Half of a gripper's fingertip segment is wanted, 20 pieces a year. Put the datum at the knuckle's vertex, X along the finger's spine to the tip at X 64, Y into the panel, Z toward the outside of the hand.

The knuckle's crease runs from the datum to (-14.5, 20). There the upper segment has 6 mm knuckles, 6.7 to 10.7 and 20.7 to 24.7 mm from the datum. On the spine the twin panel has knuckles at X 18 to 22 and 38 to 42. Both neighbours hold their 2 mm pins; this panel must turn on them. The spine's pin goes in from the datum's end, and its 3.4 mm head stops at X 18. Both hinges fold toward the inside of the hand: the spine by up to 64° a half, the crease by up to 148°.

When the two tips meet, the fingers point inward, 22° below level. They pinch card or a 32 mm ball with 4 N, and 14 N at stall. Dry indoor use.

Because both neighbours hold the pins, this panel has the middle knuckle on each hinge: 15.4 mm long on the spine and 9.4 mm on the crease. Both are reamed to 2.03 mm and have thin 4 mm collars to take the end thrust.

The outline is a parallelogram. Its end runs parallel to the crease, so the panel and its twin finish in a point on the spine. On the 32 mm ball the fingers point 38° below level, and square ends would touch at their inner edges first. I cut the end back by 25° toward the inside, so that the tips meet the ball within 6° of flat. On card, with the fingers 22° below level, the end faces stand 21° off flat and touch only at the point.

It is printed in PA12, 2.4 mm thick at the free edge. A keel on the inner side reaches 5.5 mm from the middle plane, out to 13 mm from the spine, and stiffens the panel against the pinch. The hinge edges are bevelled on the same side to let it fold.

The part in build123d (millimetres):

```python
"""Finger panel B."""

from math import atan, cos, degrees, radians, sin, tan
from build123d import *

FOLD = 30
FOLD_SHUT = 64
INNER_ANGLE, OUTER_ANGLE = 32, 54  # cross creases to the spine
UPPER_LENGTH = 72
FINGER_LENGTH = 64
PANEL_WIDTH, PANEL_THICK = 20, 2.4  # spine to free edge
CREASE_GAP = 0.4  # each panel stands back from its crease
BEVEL_FOLD = FOLD_SHUT + 2  # the bevelled edges close up just beyond the stroke
KEEL_DEPTH, KEEL_AT = 5.5, 13  # keel in the trough of each panel, which takes the drive's twist
PALM_CROWN, PALM_EAVE, CROWN_R = (16, 5), (26, 3.4), 25  # across and up; only for a crowned section, which this panel does not have
EAVE_THICK = 1.2
JAW_BEVEL = 25  # the fingers' ends are cut back so that they meet the ball nearly flat
FACE = PANEL_THICK / 2
OUTER_RUN = PANEL_WIDTH / tan(radians(OUTER_ANGLE))
BARREL_D, LONG_PIN, SHORT_PIN = 6, 24, 18
PIN_D, PIN_RUN = 2, 0.03  # play of the reamed running bores
PIN_HEAD = 1.7
KNUCKLE_RAMP = 12  # slope that leads each knuckle into its panel's face
OUTER_KNUCKLE = 4  # length
THRUST_D, THRUST_PLAY = 4, 0.05  # milled collars on the middle knuckle, and the play at each
END_PLAY, BARREL_PLAY, LEAD_IN, RUN_OUT = 0.3, 0.4, 0.3, 1.2
TOOL_ROOM, HEAD_ROOM = 5.2, 3  # across and along: the edges stand back for the countersink, the pin's head and the pliers
INNER_CREASE = PANEL_WIDTH / sin(radians(INNER_ANGLE))
OUTER_CREASE = PANEL_WIDTH / sin(radians(OUTER_ANGLE))
INNER_BARREL = (INNER_CREASE - LONG_PIN, INNER_CREASE)  # from and to, along the crease
OUTER_BARREL = (OUTER_CREASE - SHORT_PIN, OUTER_CREASE)
FINGER_BARREL_AT = 18
FINGER_BARREL = (FINGER_BARREL_AT, FINGER_BARREL_AT + LONG_PIN)
HUB_D = 9
ON_FLOOR = (Align.CENTER, Align.CENTER, Align.MIN)
FRONT, REAR = -1, 1


def crease_fold(angle, fold=FOLD):
    """How far a crease at that angle to the spine is folded from flat."""
    return 2 * degrees(atan(tan(radians(fold)) / cos(radians(angle))))


def polar(radius, angle):
    return radius * cos(radians(angle)), radius * sin(radians(angle))


def crease(x, angle, side, into):
    """Plane across the crease that leaves the spine at x: its Z runs along the crease, its X into the panel."""
    along, across = polar(1, angle)
    return Plane((x, 0, 0), x_dir=(into * across, -into * side * along, 0), z_dir=(along, side * across, 0))


def spine(side):
    return crease(0, 0, side, -1)


def finger_crease(side):
    return crease(0, 180 - OUTER_ANGLE, side, 1)


def knuckle_spans(barrel, outer, play=0):
    """The outer two knuckles of a barrel, or its middle one, each grown by the play."""
    start, end = barrel
    spans = [(start, start + OUTER_KNUCKLE), (end - OUTER_KNUCKLE, end)] if outer else [(start + OUTER_KNUCKLE + END_PLAY, end - OUTER_KNUCKLE - END_PLAY)]
    return [(a - play, b + play) for a, b in spans]


def bore_spans(barrel, outer):
    """The same, with the middle knuckle's thrust collars."""
    return knuckle_spans(barrel, outer, 0 if outer else END_PLAY - THRUST_PLAY)


def pin_hole(outer, pin=PIN_D):
    return pin if outer else pin + PIN_RUN


def pin_way(pin=PIN_D):
    return PIN_HEAD * pin + 2 * END_PLAY


def add_section(side, valley=False, crowned=False):
    """A panel's section, with the keel on the face toward which its spine folds."""
    up = -1 if valley else 1
    back = [(PALM_EAVE[0], PALM_EAVE[1] - EAVE_THICK), PALM_EAVE, PALM_CROWN] if crowned else [(PANEL_WIDTH, FACE)]
    with BuildSketch(Plane.YZ) as section:
        Polygon(*[(side * y, up * z) for y, z in [(0, FACE), (0, -KEEL_DEPTH), (KEEL_AT, -KEEL_DEPTH), (PANEL_WIDTH, -FACE), *back]], align=None)
        if crowned:
            fillet(section.vertices().sort_by(Axis.Y)[-1], CROWN_R)
    extrude(section.sketch, 2 * UPPER_LENGTH, both=True)


def cut_wedge(plane, *corners):
    """Cuts along a whole crease. The corners are (into the panel, toward its outer face)."""
    with BuildSketch(plane) as wedge:
        Polygon(*[(x, plane.y_dir.Z * z) for x, z in corners], align=None)
    extrude(wedge.sketch, 2 * UPPER_LENGTH, both=True, mode=Mode.SUBTRACT)


def cut_bevel(plane, angle, valley=False):
    """Sets the edge back from its crease and bevels the face toward which it folds."""
    out = -HUB_D if valley else HUB_D
    run = HUB_D * tan(radians(crease_fold(angle, BEVEL_FOLD) / 2))
    cut_wedge(plane, (-BARREL_D, out), (-BARREL_D, -out), (CREASE_GAP + run, -out), (CREASE_GAP, 0), (CREASE_GAP, out))


def add_ramps(plane, barrel, outer, valley=False):
    """Blends this panel's knuckles into the face that is away from the fold."""
    up = plane.y_dir.Z * (-1 if valley else 1)
    x, z = polar(BARREL_D / 2, 90 - KNUCKLE_RAMP)
    for start, end in knuckle_spans(barrel, outer):
        with BuildSketch(plane.offset(start)) as ramp:
            Polygon((0, 0), (x, up * z), (x + (z - FACE) / tan(radians(KNUCKLE_RAMP)), up * FACE), align=None)
        extrude(ramp.sketch, end - start, dir=plane.z_dir)


def cut_outline(*corners):
    with BuildSketch() as outline:
        Polygon(*corners, align=None)
    extrude(outline.sketch, HUB_D, both=True, mode=Mode.INTERSECT)


def add_round(plane, span, diameter, mode=Mode.ADD):
    with BuildSketch(plane.offset(span[0])) as section:
        Circle(diameter / 2)
    extrude(section.sketch, span[1] - span[0], mode=mode)


def cut_lead_in(mouth, diameter):
    """Chamfers a bore that runs along the plane's Z."""
    with Locations(mouth):
        Cone(diameter / 2 + LEAD_IN, diameter / 2 - LEAD_IN, 2 * LEAD_IN, align=ON_FLOOR, mode=Mode.SUBTRACT)


def cut_bore(plane, spans, diameter, past=0):
    """One bore through these spans, with a lead-in at both ends of each."""
    add_round(plane, (spans[0][0] - past, spans[-1][1] + past), diameter, Mode.SUBTRACT)
    for start, end in spans:
        cut_lead_in(plane.offset(start), diameter)
        cut_lead_in(plane.offset(end).reverse(), diameter)


def add_hinge(plane, barrel, outer, slant=None, pin_end=1):
    """Notches for the mate's knuckles, then this panel's own with their bore.
    slant: the angle at which the mate slides in. pin_end: the end of the barrel that the pin enters."""
    room = BARREL_D + 2 * BARREL_PLAY
    for start, end in knuckle_spans(barrel, not outer, END_PLAY):
        past = BARREL_D if end > barrel[1] and barrel in (INNER_BARREL, OUTER_BARREL) else 0
        with BuildSketch(plane.offset(start)) as notch:
            Rectangle(room, 2 * HUB_D)
            if slant:
                Rectangle(2 * room, room, rotation=plane.y_dir.Z * (slant - 90), align=(Align.MIN, Align.CENTER))
        extrude(notch.sketch, end - start + past, mode=Mode.SUBTRACT)
    if outer:
        add_round(plane, (barrel[pin_end] - HEAD_ROOM, barrel[pin_end] + HEAD_ROOM), TOOL_ROOM, Mode.SUBTRACT)
    else:
        add_round(plane, bore_spans(barrel, outer)[0], THRUST_D)
    for span in knuckle_spans(barrel, outer):
        add_round(plane, span, BARREL_D)
    cut_bore(plane, bore_spans(barrel, outer), pin_hole(outer), RUN_OUT)


side = REAR

jaw = (HUB_D + FACE) * tan(radians(JAW_BEVEL))
with BuildPart() as panel:
    add_section(side)
    add_ramps(spine(side), FINGER_BARREL, outer=side == FRONT)
    add_ramps(finger_crease(side), OUTER_BARREL, outer=False)
    cut_outline((0, 0), (FINGER_LENGTH, 0), (FINGER_LENGTH - OUTER_RUN, side * PANEL_WIDTH), (-OUTER_RUN, side * PANEL_WIDTH))
    cut_wedge(crease(FINGER_LENGTH, 180 - OUTER_ANGLE, side, -1), (0, FACE), (jaw, -HUB_D), (0, -HUB_D))
    cut_bevel(spine(side), 0)
    cut_bevel(finger_crease(side), OUTER_ANGLE)
    add_round(spine(side), (-BARREL_D, FINGER_BARREL[0]), pin_way(), Mode.SUBTRACT)
    add_hinge(spine(side), FINGER_BARREL, outer=side == FRONT, pin_end=0)
    add_hinge(finger_crease(side), OUTER_BARREL, outer=False)

result = panel.part
```
